- Job: close the gap round a heat-conducting post where it passes through the inner floor of a small survey boat, so that bilge water stays out of the space between floor and hull.
- Datum: top face of the floor, z = 0.
- Post: anodised aluminium, 40 mm in diameter, upright. Its top is at z = 2.0, with a 0.5 mm chamfer.
- Floor: ASA sheet, 1.5 mm thick, with a 45 mm hole. The post may stand up to 2.5 mm off the hole's centre.
- Above: a flat metal plate rests on the post's top and must touch nothing else here.
- Load: none beyond shallow bilge water and the floor's small movements. The post may run 26 K warmer than the water outside.
- Needed: 300 a year.

The post can stand anywhere within 2.5 mm of centre, so the collar follows the post and covers the hole wherever that lies. It is a flat ring with a 40.2 mm bore, which leaves 0.1 mm all round for adhesive.

The outside is 62 mm. With the post central, the ring overlaps the floor by (62 - 45)/2 = 8.5 mm. With the post hard against one side of the hole, 6 mm still remains on the narrow side.

Thickness is limited by the plate above. A 1.5 mm sheet ends 0.5 mm below the post's top, so the plate still seats on the post.

I choose ASA because it bonds well to the floor and expands with it. A flat ring needs no tool: it is laser cut from sheet, then bonded to floor and post.

The part in CadQuery (millimetres):

```python
"""Cold post collar."""

import cadquery as cq

LINER_WALL = 1.5
COLD_POST_D = 40
COLLAR_PLAY = 0.2
COLLAR_WIDTH = 11

d = COLD_POST_D

result = (
    cq.Workplane("XY")
    .circle((d + 2 * COLLAR_WIDTH) / 2)
    .circle((d + COLLAR_PLAY) / 2)
    .extrude(LINER_WALL)
)
```
